Design what stays on the wall and carries a 0.8 kg mains lamp. Origin: its centre on the wall, z outward.

- Wall: 4 mm screws at x ±30, y 13.
- Flex, 5 to 10 mm, from the wall or from below: grommet for a 14 mm hole, and a clamp bar, 25 × 8, on two 2.9 × 16 screws 17 apart.
- Terminal block, 16 × 27, with two 3.2 mm holes 11 apart, and a 2.9 × 9.5 screw.
- The lamp slides on from the front. Inside it is 91.2 × 53.2 at z 0, narrowing 1.5° a side; its rim stops at z 2. A slot in its underside, 12 wide at x −25, runs from the rim to z 27.5 and lets the flex in from below. Two 2.9 × 9.5 screws enter at x 0, z 30, from above and below.
- A silicone band seals between them at z 35.5 to 39.5.
- The lamp's floor has a 3 mm drain at x 15, z 41. No wire pushed in may reach the electronics in front.

Keep within z 50. A hand tips it with 16 N·m down, 14 up. No earth, outdoors; 100,000 a year.

Live wiring without an earth asks for flame-retardant polycarbonate. I mould it as an open box, 41 mm deep with 2.2 mm walls, cored from both sides; four slides form the outside.

A flange 2 mm thick and 96 × 58 mm fills the gap under the lamp's rim. Tipped up about its upper edge, the plate loads the wall screws hardest: 14 N·m / 16 mm = about 880 N, shared by two. Their heads sit in wells that take plugs, so they can't be touched.

The flex comes up a tunnel, open toward the wall and below, then runs straight through the grommet's hole and over a saddle between the clamp's posts. The terminal block lies on a raised cross with one peg and one screw.

Two beads round the box form a 4 mm groove for the seal. Pads above and below take the lamp's screws. A tongue, 12 wide and 5 long, stands over the drain and turns a wire aside.

CAD program (FreeCAD, mm):

```python
"""Wall plate."""

from math import cos, radians, sin, tan
import FreeCAD as App
import Part
from FreeCAD import Vector

WALL, DRAFT = 2.2, 1.5
PILOT_L = 2.4
CLEAR_L = 3.2
BASE_EDGE = 3.5
BASE_WALL = 2.4
BASE_CORNER = 3
BASE_W = 96
BASE_H = 58
FOOT = 2
DRAIN_X = 15
FIX_Z, FIX_PAD, FIX_DEPTH = 30, 3.2, 10.2  # the screws that hold the lamp on its plate, a screwdriver's room off the wall
FIX_SEAT = BASE_H / 2 - 1.2
PLAY, PANEL, BOX = 0.15, 11.5, 41
SEAL_Z = 35.5
SEAL_ROOM = 2.3
BEAD = 1.5
PLATE_W, PLATE_H = BASE_W - 2 * (BASE_WALL + PLAY), BASE_H - 2 * (BASE_WALL + PLAY)
BOX_W, BOX_H = (size - 2 * (BASE_WALL + SEAL_ROOM + SEAL_Z * tan(radians(DRAFT))) for size in (BASE_W, BASE_H))
BAFFLE_W, BAFFLE_L = 12, 5  # a tongue over the lamp's drain keeps wires and jets off the electronics in front
WALL_SCREWS, WELL_R = [(-30, 13), (30, 13)], 4.85  # 4 mm screws in 6 mm wall plugs, 60 apart, in wells that take 10 mm blanking plugs
ENTRY_X = -25
ENTRY_Y = -7
FLEX_Z = 21.5
TUNNEL_R = 9.5
GROMMET_HOLE = 14
CLAMP_Y = 0.5
CLAMP_PITCH = 17
SADDLE_Z = 19
CLAMP_SHUT = 3
TERMINAL_X = 2
TERMINAL_Z = 13.5
TERMINAL_L = 16
POLE = 11
POLE_W = 5
TERMINAL_WEB = 3.5


def lean(depth, angle):
    return depth * tan(radians(angle))


def post(x, y, radius, tip, root, draft=1):
    """A drafted boss or core pin along z, of this radius at its tip."""
    height = abs(root - tip)
    return Part.makeCone(
        radius, radius + lean(height, draft), height, Vector(x, y, tip), Vector(0, 0, root - tip)
    )


def pilot(point, diameter, depth, direction=(0, 0, -1)):
    """A drafted screw hole, down from its mouth at this point."""
    r, taper = diameter / 2, lean(depth / 2, 0.6)
    return Part.makeCone(r + taper, r - taper, depth, Vector(*point), Vector(*direction))


def u_section(plane, radius, high, angle, offset=0):
    """Round below the origin, with flanks that open upward."""
    a = radians(angle)
    wide = radius / cos(a) + high * tan(a)
    left, bottom, right, top_right, top_left = (
        plane.multVec(Vector(x, y, offset))
        for x, y in (
            (-radius * cos(a), -radius * sin(a)),
            (0, -radius),
            (radius * cos(a), -radius * sin(a)),
            (wide, high),
            (-wide, high),
        )
    )
    arc = Part.Arc(left, bottom, right).toShape()
    return Part.Wire([arc] + Part.makePolygon([right, top_right, top_left, left]).Edges)


def rounded(width, height, radius, z=0):
    x, y = width / 2 - radius, height / 2 - radius
    corners = [(x, y), (-x, y), (-x, -y), (x, -y)]
    if radius == 0:
        return Part.makePolygon([Vector(cx, cy, z) for cx, cy in corners + corners[:1]])
    arcs = [
        Part.makeCircle(radius, Vector(cx, cy, z), Vector(0, 0, 1), 90 * i, 90 * i + 90)
        for i, (cx, cy) in enumerate(corners)
    ]
    edges = []
    for i, arc in enumerate(arcs):
        before = arcs[i - 1]
        edges.append(Part.makeLine(before.valueAt(before.LastParameter), arc.valueAt(arc.FirstParameter)))
        edges.append(arc)
    return Part.Wire(edges)


def box_outline(out, z=0):
    """The outline of the wall plate's box, made larger all round."""
    return rounded(BOX_W + 2 * out, BOX_H + 2 * out, max(BASE_CORNER - SEAL_ROOM + out, 0.7), z)


def prism(outline, height):
    return Part.Face(outline).extrude(Vector(0, 0, height))


def drafted(width, height, depth, radius=0):
    """A block that narrows upward from z = 0."""
    shrink = lean(depth, DRAFT)
    top = rounded(width - 2 * shrink, height - 2 * shrink, max(radius - shrink, 0), depth)
    return Part.makeLoft([rounded(width, height, radius), top], True, True)


def slot(length, width, y, z):
    """An upright slot across the y axis, centred at this height."""
    r, half = width / 2, (length - width) / 2
    a, b = Vector(r, y, z + half), Vector(-r, y, z + half)
    c, d = Vector(-r, y, z - half), Vector(r, y, z - half)
    return Part.Wire([
        Part.Arc(a, Vector(0, y, z + half + r), b).toShape(),
        Part.makeLine(b, c),
        Part.Arc(c, Vector(0, y, z - half - r), d).toShape(),
        Part.makeLine(d, a),
    ])


ENTRY = App.Placement(Vector(ENTRY_X, ENTRY_Y, FLEX_Z), App.Rotation(Vector(1, 0, 0), 0.6 - 90))
CLAMP_SCREWS = [(ENTRY_X + side * CLAMP_PITCH / 2, CLAMP_Y) for side in (-1, 1)]

back, post_top = PANEL - WALL, SADDLE_Z + CLAMP_SHUT

# all that the lamp leaves free
sleeve = drafted(PLATE_W, PLATE_H, BOX, BASE_CORNER + 0.8)

# the box, with a drafted inside
narrow = lean(BOX - PANEL, 0.6)
floor = rounded(BOX_W - 2 * (WALL + narrow), BOX_H - 2 * (WALL + narrow), 0.7 - narrow, PANEL)
mouth = box_outline(-WALL, BOX)
inside = Part.makeLoft([floor, mouth], True)
body = prism(box_outline(0, PANEL), BOX - PANEL).cut(inside)

for out, height in ((SEAL_ROOM - PLAY, SEAL_Z - BEAD), (BEAD - 0.2, BOX - BEAD)):
    bead = prism(box_outline(out, height), BEAD)
    body = body.fuse(bead.cut(prism(box_outline(-1, height), BEAD)))
body = body.fuse(Part.makeBox(2 * BASE_W, 2 * BASE_H, PANEL, Vector(-BASE_W, -BASE_H, 0)))
body = body.removeSplitter()

# pads for the two fixing screws, cored from outside
pad_plane = App.Placement(
    Vector(0, FIX_SEAT - FIX_DEPTH - 1.4, FIX_Z), App.Rotation(Vector(1, 0, 0), -90 - 0.6)
)
length, high = FIX_DEPTH + 2.4, FIX_Z - PANEL + 1
grow = lean(length, 0.6)
pad = Part.makeLoft(
    [
        u_section(pad_plane, FIX_PAD, high, 0.6),
        u_section(pad_plane, FIX_PAD + grow, high + grow, 0.6, length),
    ],
    True,
    True,
)

core_z = FIX_Z - (FIX_Z - PANEL + FIX_PAD) / 2
slot_l, slot_w, depth = FIX_Z - PANEL - FIX_PAD, 3.2, FIX_DEPTH - 0.4
shrink = 2 * lean(depth, 1)
core = Part.makeLoft(
    [
        slot(slot_l, slot_w, FIX_SEAT, core_z),
        slot(slot_l - shrink, slot_w - shrink, FIX_SEAT - depth, core_z),
    ],
    True,
    True,
)
screw = pilot((0, FIX_SEAT, FIX_Z), PILOT_L, FIX_DEPTH, (0, -1, 0))

for angle in (0, 180):
    turned_pad, turned_core, turned_screw = (
        shape.rotated(Vector(0, 0, 0), Vector(0, 0, 1), angle) for shape in (pad, core, screw)
    )
    body = body.fuse(turned_pad).cut(turned_core).cut(turned_screw)

body = body.common(sleeve)

baffle = drafted(BAFFLE_W, WALL, BAFFLE_L).translated(Vector(DRAIN_X, (WALL - BOX_H) / 2, BOX))
foot = prism(rounded(BASE_W, BASE_H, BASE_EDGE), FOOT)
hollow = drafted(PLATE_W - 2 * WALL, PLATE_H - 2 * WALL, back, 1.6)
body = body.fuse(baffle).fuse(foot).cut(hollow)

# the cable's tunnel and its grommet
inward = ENTRY.Rotation.multVec(Vector(0, 0, 1))
tunnel = Part.Face(u_section(ENTRY, TUNNEL_R + WALL, FLEX_Z - PANEL + 1, DRAFT)).extrude(
    inward * (-ENTRY_Y - BOX_H / 2 + 1)
)
bore = Part.Face(u_section(ENTRY, TUNNEL_R, FLEX_Z + 1, DRAFT, -WALL)).extrude(inward * (-BASE_H / 2))
grommet = Part.makeCylinder(GROMMET_HOLE / 2, WALL, ENTRY.Base, inward * -1)
body = body.fuse(tunnel).cut(bore).cut(grommet)

for x, y in WALL_SCREWS:
    body = (
        body.fuse(post(x, y, WELL_R + WALL, 0, back))
        .cut(post(x, y, WELL_R, WALL, PANEL))
        .cut(Part.makeCylinder(2.25, WALL, Vector(x, y, 0)))
    )

# the terminal block lies on a cross, with a peg and a screw
cross_l, cross_h = 2 * POLE + POLE_W, TERMINAL_Z - PANEL
body = (
    body.fuse(Part.makeBox(1.6, cross_l, cross_h, Vector(TERMINAL_X - 0.8, -cross_l / 2, PANEL)))
    .fuse(Part.makeBox(TERMINAL_L, 1.6, cross_h, Vector(TERMINAL_X - TERMINAL_L / 2, -0.8, PANEL)))
    .fuse(post(TERMINAL_X, -POLE / 2, CLEAR_L / 2 - 0.15, TERMINAL_Z + TERMINAL_WEB, PANEL))
    .fuse(post(TERMINAL_X, POLE / 2, 2.8, TERMINAL_Z, PANEL))
    .fuse(post(TERMINAL_X, POLE / 2, 2.8, 5, back))
    .cut(pilot((TERMINAL_X, POLE / 2, TERMINAL_Z), PILOT_L, 6.8))
)

# the cable clamp's saddle and screw posts
saddle = drafted(CLAMP_PITCH, 2, SADDLE_Z - PANEL).translated(Vector(ENTRY_X, CLAMP_Y, PANEL))
body = body.fuse(saddle)
for x, y in CLAMP_SCREWS:
    body = (
        body.fuse(post(x, y, 3, post_top, PANEL))
        .fuse(post(x, y, 2.8, 6.5, back))
        .cut(pilot((x, y, post_top), PILOT_L, 13.8))
    )

result = body.removeSplitter()
Part.show(result)
```
